This is the coloured body of a palm-sized toy car. 200,000 a year, in four colours, unpainted. Datum: floor between the wheels, x across, nose toward −y, z up (mm).

- Tyres: axles at y ±19.5, z 17; x 20 to 29.7 each side; fitted radius 17.3, rising 0.3 under load.
- Chassis: 1.7 x 5 screws come up through 1.2 floors at (±7.6, −31.9, 31) and (±15.6, 36.2, 26.5). Above each floor is a cup 3.9 across, 0.8 deep.
- Gear covers: fins end at x ±23.7, y 0, z 13 to 15.8, and take side knocks.
- Nose board: top edge z 29, y −36.9 to −35.9; must be held down.
- Nose grille: 37 x 7.6, round ends, centre z 18.3.
- Tail bezel: 12 x 8, centre z 23. Lamps at x ±9.8, z 23.
- Roof sensors look up at (±4.1, 11.8).
- Dark glazing fills the windows from inside. Its two collars, 5.3 across, stand in the roof round the sensors.
- Stay within 100 x 70 x 65.

Colour without paint and built-in screw bosses point to injection-moulded ABS. The wall is 1.3 mm. The mould opens upward, with slides for the openings in nose and tail.

The wheel arches have a 17.7 mm radius, centred 0.4 mm above the axle. That leaves 0.5 mm over a fitted tyre that has risen under load. They are open below, so the shell drops straight on.

Four 3.7 mm bosses enter the chassis cups and locate the body. As drawn, the arches are cut right across the body and shave up to 0.6 mm off each boss's tip, on the side toward the axle. Over three quarters of each seat is left and the far sides are whole, so the bosses still locate; cut the arches only beyond x ±18 to keep the tips whole. Each screw has 3.8 mm left beyond the chassis floor, and the pilot is 4.6 mm deep.

A rib behind each sill starts at x 24, so a knock closes 0.3 mm and lands on the gear cover's fin. Another rib ends 0.1 mm above the nose board and keeps it down.

The windows are drafted to draw upward. The side windows' upper edges are cut on a 25° slant, which avoids a feather edge. Two 5.5 mm roof holes take the glazing's collars with 0.1 mm all round, and two small upright mirrors are moulded on.

The part in CadQuery (millimetres):

```python
"""Shell."""

import math
import cadquery as cq

DRAFT = 0.6
FIT = 0.1  # play a side between mouldings
WHEELBASE = 39
AXLE_Z = 17
WALL, SPINE_Z, SPINE_HALF, BLEND = 1.3, 8, 22, 0.6
FLANK, FLANK_LEAN, VALLEY_HALF = 28.8, 0.02, 24
BONNET_HALF, BONNET_FULLNESS, CABIN_SPAN = 23, 3, (-50, 70)
WINGS = [  # reach from the spine, fullness (2 is an ellipse), depth of the valley between the wings
    (25.5, 5.5, 0), (27, 6, 0), (30.5, 6.5, 0), (34, 7.5, 0), (38, 8, 2.5), (40.5, 8.5, 5), (40, 8.5, 6.5),
    (34, 8, 7), (27.5, 7, 7), (26.5, 6.5, 6.5), (30, 6, 6.5), (35.5, 6, 6.5), (40, 6, 6), (40.5, 6, 4),
    (37.5, 6, 1.5), (32, 5.5, 0), (27.5, 5, 0), (24.5, 4.5, 0), (21.5, 4, 0)]
BONNET = [(r,) for r in (4, 12.5, 24.5, 34, 40, 42, 40.5, 37.5, 34.5, 33, 33.5, 36.5, 40.5, 41.5, 39, 33, 23, 11, 4)]  # reach of bonnet and boot lid
CABIN = [  # half width, reach, fullness
    (24, 20, 3.5), (24, 25.5, 3.5), (24, 31, 3.5), (24, 36.5, 3.5), (24, 42, 3.5), (23.5, 47, 3), (23, 47.5, 3),
    (23, 46, 3.5), (23, 43, 3.5), (22.5, 40, 3.5), (22.5, 36, 3.5), (22.5, 31, 3.5), (22.5, 25, 3.5)]
ARCH_R, ARCH_LIFT = 17.7, 0.4  # a tyre grows 0.3 on its rim, and rises 0.3 in its bearings under load
SILL_Z = 12
SILL_HALF = 1.6
SILL_RIB_X = 24
SILL_RIB = 1.2
NOSE_SKIRT_Z, NOSE_SKIRT_R, TAIL_SKIRT_Z, TAIL_SKIRT_R = 12.5, 11, 17, 5
MIRROR_Y = -6.9
MIRROR = [(32, 21.3, 6.2, 3), (37, 21.3, 5.8, 2.8), (39.5, 21.2, 5.1, 2.6), (41, 20.9, 3.8, 2.1), (41.8, 20.7, 1.8, 1)]  # z, x, width, thickness
WINDSCREEN, WINDSCREEN_BOW = [(17.3, -12.8), (13.6, -3.6)], -14.7
REAR_WINDOW, REAR_WINDOW_BOW = [(13.4, 30.3), (11.2, 21)], 32.4
WINDOW_CORNER, WINDOW_Z = 1.8, 30
SIDE_WINDOW_Z, SIDE_WINDOW_SLANT, SIDE_WINDOW_IN = 47, 25, 13
SIDE_WINDOW_TOP = [(24, -6, 0), (16.2, -1.4, 9), (16.9, 13, 50), (20.1, 24, 0)]  # at that height, with the radius at each corner
SIDE_WINDOW_SILL = [(19.2, 22.4), (21.6, 8), (22.7, -5)]
PANE_SUNK = 0.35
ROOF_EYES, ROOF_EYE_D = [(-4.1, 11.8), (4.1, 11.8)], 5.5
GRILLE_W, GRILLE_H, GRILLE_Z, GRILLE_SURROUND = 37, 7.6, 18.3, 0.7
BEZEL_W = 12
BEZEL_H = 8
BEZEL_Z = 23
LAMP_X, LAMP_D, LAMP_RING_D = 9.8, 2, 4.4
PILOT_D = 1.35
BOSS_D = 3.7
SHELL_SCREWS = [(-7.6, -31.9, 31), (7.6, -31.9, 31), (-15.6, 36.2, 26.5), (15.6, 36.2, 26.5)]  # x, y, z of the joint
RIB = 1.0
NOSE_BOARD, NOSE_Y = (-17.5, 17.5, 14, 29), -35.9
LAMPS = [(-LAMP_X, BEZEL_Z), (LAMP_X, BEZEL_Z)]
SLOPE = math.tan(math.radians(DRAFT))
UP = cq.Vector(0, 0, 1)
DOWN = cq.Vector(0, 0, -1)


def post(x, y, root, tip, d):
    """A round post, d across at its tip and drafted toward its root."""
    height = abs(tip - root)
    return cq.Solid.makeCone(d / 2 + height * SLOPE, d / 2, height, cq.Vector(x, y, root), UP if tip > root else DOWN)


def rib(x0, x1, y0, y1, root, tip):
    """A rib with this outline at its tip, drafted toward its root."""
    height = abs(tip - root)
    grow = 2 * height * SLOPE
    foot = cq.Plane(((x0 + x1) / 2, (y0 + y1) / 2, root), (1, 0, 0), (0, 0, 1 if tip > root else -1))
    return cq.Workplane(foot).rect(abs(x1 - x0) + grow, abs(y1 - y0) + grow).extrude(height, taper=DRAFT)


def rod(at, way, d, length):
    return cq.Solid.makeCylinder(d / 2, length, cq.Vector(*at), way)


def cored(at, way, d, depth, lead):
    """A drafted hole, d across at its far end, with a lead-in at its mouth."""
    mouth = d / 2 + depth * SLOPE
    at = cq.Vector(*at)
    return cq.Solid.makeCone(mouth, d / 2, depth, at, way).fuse(cq.Solid.makeCone(mouth + lead, mouth - 0.05, lead + 0.05, at, way))


def faired(rows, span, tilt):
    """The sizes at this tilt, on the smooth curve that the rows steer."""
    u = min(max((tilt - span[0]) / (span[1] - span[0]), 0), 1) * (len(rows) - 1)
    k = min(int(u), len(rows) - 2)
    f = u - k
    rows = [[2 * a - b for a, b in zip(*rows[:2])], *rows, [2 * b - a for a, b in zip(*rows[-2:])]]
    weights = ((1 - f) ** 3, 3 * f ** 3 - 6 * f * f + 4, -3 * f ** 3 + 3 * f * f + 3 * f + 1, f ** 3)
    return [sum(w * v for w, v in zip(weights, column)) / 6 for column in zip(*rows[k:k + 4])]


def skin_point(tilt, angle):
    """A point of the section at this tilt: wings, bonnet or cabin, whichever stands furthest out, blended in the creases."""
    across, out = math.cos(math.radians(angle)), math.sin(math.radians(angle))

    def oval(half, reach, fullness, lean=0):
        return (((abs(across) + lean * out) / half) ** fullness + (out / reach) ** fullness) ** (-1 / fullness)

    reach, fullness, valley = faired(WINGS, (-90, 90), tilt)
    r = oval(FLANK, reach, fullness, FLANK_LEAN)
    r -= valley * (1 - min(abs(r * across) / VALLEY_HALF, 1) ** 2) ** 2
    for other in (oval(BONNET_HALF, *faired(BONNET, (-90, 90), tilt), BONNET_FULLNESS), oval(*faired(CABIN, CABIN_SPAN, tilt))):
        r = (r + other + math.hypot(r - other, BLEND)) / 2
    return cq.Vector(r * across, SPINE_HALF * tilt / 90 + r * out * math.sin(math.radians(tilt)), SPINE_Z + r * out * math.cos(math.radians(tilt)))


HALF_SECTION = [4, 10, 16, 22, 27, 31, *(34 + 1.5 * k for k in range(28)), 76.5, 79, 82, 86]
SECTION = [*HALF_SECTION, 90, *(180 - a for a in reversed(HALF_SECTION))]


def sections():
    """Each section's points with their normals."""
    def normal(t, a):
        return (skin_point(t + 0.6, a) - skin_point(t - 0.6, a)).cross(skin_point(t, a + 0.6) - skin_point(t, a - 0.6)).normalized()
    return [[(skin_point(t, a), normal(t, a)) for a in SECTION] for t in (1.5 * k for k in range(-59, 60))]


SKIN_SECTIONS = sections()


def skin(depth):
    """The body as one loft, this deep under the outer surface."""
    rows = [[p - n * depth for p, n in row] for row in SKIN_SECTIONS]
    for end in (0, -1):
        rows[end] = [cq.Vector(p.x, p.y, SPINE_Z) for p in rows[end]]
    return cq.Solid.makeLoft([
        cq.Wire.assembleEdges([cq.Edge.makeSpline(row, parameters=SECTION), cq.Edge.makeLine(row[-1], row[0])])
        for row in rows])


def arch_points(s, z, r):
    """Where skirt and wheel arch begin, meet, crest and end, at the nose (-1) or the tail (+1)."""
    y0, z0 = s * WHEELBASE / 2, AXLE_Z + ARCH_LIFT
    rise = z + r - z0
    run = s * math.sqrt((ARCH_R + r) ** 2 - rise ** 2)
    share = ARCH_R / (ARCH_R + r)
    lean = math.radians(3)
    return (
        (y0 + run, z),
        (y0 + run * share, z0 + rise * share),
        (y0, z0 + ARCH_R),
        (y0 - s * ARCH_R * math.cos(lean), z0 + ARCH_R * math.sin(lean)))


def above_skirt():
    """All that lies above the shell's lower edge: skirts, wheel arches and sills."""
    nose, nose_meet, nose_top, nose_waist = arch_points(-1, NOSE_SKIRT_Z, NOSE_SKIRT_R)
    tail, tail_meet, tail_top, tail_waist = arch_points(1, TAIL_SKIRT_Z, TAIL_SKIRT_R)
    return (
        cq.Workplane("YZ")
        .moveTo(-70, 80)
        .lineTo(-70, NOSE_SKIRT_Z)
        .lineTo(*nose)
        .tangentArcPoint(nose_meet, relative=False)
        .threePointArc(nose_top, nose_waist)
        .lineTo(-SILL_HALF, SILL_Z)
        .lineTo(SILL_HALF, SILL_Z)
        .lineTo(*tail_waist)
        .threePointArc(tail_top, tail_meet)
        .tangentArcPoint(tail, relative=False)
        .lineTo(70, TAIL_SKIRT_Z)
        .lineTo(70, 80)
        .close()
        .extrude(55, both=True)
    )


def plug(outline, corner):
    """A drafted window with this outline, its corners rounded."""
    pane = cq.Face.makeFromWires(outline.val())
    edge = pane.fillet2D(corner, pane.Vertices()).outerWire()
    return cq.Workplane(obj=cq.Solid.makeLoft(
        [edge.offset2D(0.05 - rise * SLOPE)[0].translate(cq.Vector(0, 0, WINDOW_Z + rise)) for rise in (0, 26)], True))


def windows():
    """The four windows, drafted, and the two roof holes."""
    plugs = []
    for (low, high), bow in ((WINDSCREEN, WINDSCREEN_BOW), (REAR_WINDOW, REAR_WINDOW_BOW)):
        outline = (
            cq.Workplane()
            .moveTo(-low[0], low[1])
            .threePointArc((0, bow), low)
            .lineTo(*high)
            .lineTo(-high[0], high[1])
            .close()
        )
        plugs.append(plug(outline, WINDOW_CORNER))
    rear, middle, front = SIDE_WINDOW_SILL
    outline = (
        cq.Workplane()
        .moveTo(*front)
        .threePointArc(middle, rear)
        .lineTo(SIDE_WINDOW_IN, rear[1])
        .lineTo(SIDE_WINDOW_IN, front[1])
        .close()
    )
    side = plug(outline, 0.7)
    # the upper edge of a side window is cut on the slant, which keeps both shell and pane from a feather edge
    corners = [(x, y) for x, y, _ in SIDE_WINDOW_TOP] + [(40, 24), (40, -6)]
    arch = cq.Face.makeFromWires(cq.Workplane().polyline(corners).close().val())
    for x, y, radius in SIDE_WINDOW_TOP[1:-1]:
        corner = min(arch.Vertices(), key=lambda v: math.hypot(v.X - x, v.Y - y))
        arch = arch.fillet2D(radius, [corner])
    slant = cq.Vector(math.tan(math.radians(SIDE_WINDOW_SLANT)), 0, 1)
    arch = arch.translate(cq.Vector(0, 0, SIDE_WINDOW_Z) - slant * 20)
    side = side.intersect(cq.Workplane(obj=cq.Solid.extrudeLinear(arch, slant * 32)))
    return [*plugs, side, side.mirror("YZ"), *(cq.Workplane(obj=rod((*at, WINDOW_Z), UP, ROOF_EYE_D, 30)) for at in ROOF_EYES)]


def grille_slot(grow):
    return (
        cq.Workplane("XZ", origin=(0, -38, GRILLE_Z))
        .slot2D(GRILLE_W + 2 * grow, GRILLE_H + 2 * grow)
        .extrude(32)
    )


def bezel_slot():
    return (
        cq.Workplane("XZ", origin=(0, 70, BEZEL_Z))
        .rect(BEZEL_W, BEZEL_H)
        .extrude(34)
        .edges("|Y")
        .fillet(0.7)
    )


def mirrors():
    fin = cq.Workplane(obj=cq.Solid.makeLoft([
        cq.Wire.makeEllipse(width / 2, thickness / 2, cq.Vector(-x, MIRROR_Y, z), UP, cq.Vector(1, 0, 0))
        for z, x, width, thickness in MIRROR]))
    return [fin, fin.mirror("YZ")]


def end_openings():
    """What is cut through the nose and the tail: the openings, and the shallow steps round them."""
    sunk = cq.Workplane(obj=skin(PANE_SUNK))
    back = cq.Vector(0, 1, 0)
    openings = [grille_slot(0), grille_slot(GRILLE_SURROUND).cut(sunk), bezel_slot()]
    for x, z in LAMPS:
        openings.append(cq.Workplane(obj=rod((x, 36, z), back, LAMP_D, 34)))
        openings.append(cq.Workplane(obj=rod((x, 36, z), back, LAMP_RING_D, 34)).cut(sunk))
    return openings


def shell_room():
    """The room in the shell, with its screw bosses, a rib behind each sill and the rib that holds the nose board down."""
    room = cq.Workplane(obj=skin(WALL))
    for x, y, z in SHELL_SCREWS:
        boss = cq.Workplane(obj=post(x, y, 57, z, BOSS_D))
        room = room.cut(boss.cut(cq.Workplane(obj=cored((x, y, z), UP, PILOT_D - 0.05, 4.6, 0.2))))
    for s in (-1, 1):
        room = room.cut(rib(s * SILL_RIB_X, s * FLANK, -SILL_RIB / 2, SILL_RIB / 2, 36, SILL_Z + 1))
    return room.cut(rib(-RIB / 2, RIB / 2, NOSE_Y - 3, NOSE_Y + 2, 42, NOSE_BOARD[3] + FIT))


def shell_outside():
    body = cq.Workplane(obj=skin(0))
    for fin in mirrors():
        body = body.union(fin)
    return body


shell = shell_outside().intersect(above_skirt()).cut(shell_room())
for opening in windows() + end_openings():
    shell = shell.cut(opening)

result = shell
```
